People hit emergency stop buttons hard. Ours sits in a 3 mm ASA side cover that would flex, so the blow, taken as 250 N inward, has to go into the aluminium deck above.

Datum: the button's axis, the cover's outer face and the deck's underside. The axis is 50 mm below the deck, through a 22.3 mm hole in the cover. The button's body reaches 28 mm inward; its M22 thread is 13 mm long and takes a ring nut 27 mm across and 5 mm thick. Wires leave from the back. The deck has two 6.5 mm holes for M4 screws, 26 mm behind the axis, at 22 and 52 mm inward. The cover is upright up to 16 mm below the deck, then curves inward at 30 mm radius. Seen from above, it is flat up to 24 mm behind the axis, then curves inward at 150 mm radius. A gasket on its top edge lies 4.2 to 7.2 mm inward and must stay free. One per robot, 60 a year, in a damp greenhouse.

A web behind the cover takes the blow, and ribs carry it up to a thick top under the deck. At 60 a year it is printed, in ASA so that it bonds to the cover.

The web is 3 mm thick. With the cover that makes 6 mm, and leaves 7 mm of thread for the 5 mm nut. A 38 mm wide pocket gives the nut and wires room. It leaves a 15 mm rib on one side and a 5 mm rib on the other, both sloping back to the top, which reaches 60 mm inward.

The top is 12 mm thick and holds two M4 inserts in 10 mm deep holes, in line with the wide rib. A blow makes 250 N x 50 mm = 12.5 N m. The inner edge bears on the deck 38 mm from the outer screw, which is pulled by 330 N at most.

The top's outer edge slopes away from the gasket. Printed top face down, the ribs narrow upward and the pocket opens upward, so they need no supports. Only the web's 22.8 mm hole, which lies on its side, gets one under its crown.

The part in FreeCAD (millimetres):

```python
"""Stop bracket. The button's nut clamps the cover to its web. Its origin is on the deck's underside, in the cover's outer face."""

import math
import FreeCAD as App
import Part
from FreeCAD import Vector

UP = Vector(0, 0, 1)
LEFT = Vector(0, 1, 0)
BASE_R, BASE_HALF, BLEND_R, SKIN = 279.5, 254, 150, 3
DRAFT = 1.2  # the flats and the scanner slot leave their forming tools at this angle
SEAM_X = 48
SHOULDER_Z, SHOULDER_R = 337, 30
BOND = 0.05
STOP_X = -60
CONTROLS_Z = 303
CONTROL_HOLE = 22.3
STOP_BRACKET_XS, STOP_BRACKET_DEEP, STOP_BRACKET_H, STOP_BRACKET_TOP = (-34, 24), 60, 75, 12  # it leads a blow on the stop button into the deck
STOP_WEB, STOP_POCKET, STOP_INSERTS = 3, 38, [(-26, -22), (-26, -52)]
GASKET = (3, 3)
GASKET_INSET = 4.2
DECK_Z = 359
DECK_T = 6


def drill(shape, spots, way, d, depth):
    """Holes from the spots into a face that looks along way."""
    return shape.cut([Part.makeCylinder(d / 2, depth, p, -way) for p in spots])


def flat_y(x, end):
    return BASE_HALF - end * (x - SEAM_X) * math.tan(math.radians(DRAFT))


STOP_MOUNT = App.Placement(Vector(STOP_X, flat_y(STOP_X, -1), DECK_Z - DECK_T), App.Rotation(UP, DRAFT))


def hull(inset):
    """The base round the bracket, inset from its outer face, in the bracket's frame."""
    axis = STOP_MOUNT.inverse().multVec(Vector(0, 0, 0))
    y = -inset * math.cos(math.radians(DRAFT))
    z = SHOULDER_Z - DECK_Z + DECK_T
    r = SHOULDER_R - inset
    # the flat runs into the blend at x
    blend_y = y - (BLEND_R - inset)
    x = axis.x - math.sqrt((BASE_R - BLEND_R) ** 2 - (blend_y - axis.y) ** 2)

    inner, bottom = -2 * STOP_BRACKET_DEEP, -STOP_BRACKET_H - 10
    low, high = Vector(x, y, z), Vector(x, y - r, z + r)
    middle = Vector(x, y - r + r * math.sqrt(0.5), z + r * math.sqrt(0.5))
    shoulder = Part.Arc(low, middle, high).toShape()
    rest = Part.makePolygon([high, Vector(x, inner, z + r), Vector(x, inner, bottom), Vector(x, y, bottom), low])
    section = Part.Face(Part.Wire([shoulder, *rest.Edges]))

    flat = section.extrude(Vector(STOP_BRACKET_XS[1] + 10 - x, 0, 0))
    blend = section.revolve(Vector(x, blend_y, 0), UP, 20)
    return flat.fuse(blend).removeSplitter()


back, web, relief = -STOP_BRACKET_DEEP, -SKIN - STOP_WEB, -GASKET_INSET - GASKET[0] - 2
side = [(0, 1.5 * relief), (relief, 0), (back, 0), (back, -STOP_BRACKET_TOP - 2), (web - 2, -STOP_BRACKET_H), (0, -STOP_BRACKET_H)]
outline = Part.makePolygon([Vector(STOP_BRACKET_XS[0], y, z) for y, z in [*side, side[0]]])
bracket = Part.Face(outline).extrude(Vector(STOP_BRACKET_XS[1] - STOP_BRACKET_XS[0], 0, 0))
bracket = bracket.common(hull(SKIN + BOND))
bracket = bracket.cut(Part.makeBox(STOP_POCKET, web - back, STOP_BRACKET_H - STOP_BRACKET_TOP, Vector(-STOP_POCKET / 2, back, -STOP_BRACKET_H)))
bracket = drill(bracket, [Vector(0, 0, CONTROLS_Z - DECK_Z + DECK_T)], LEFT, CONTROL_HOLE + 0.5, -web)
bracket = drill(bracket, [Vector(x, y, 0) for x, y in STOP_INSERTS], UP, 5, 10)

result = bracket.removeSplitter()
Part.show(result)
```
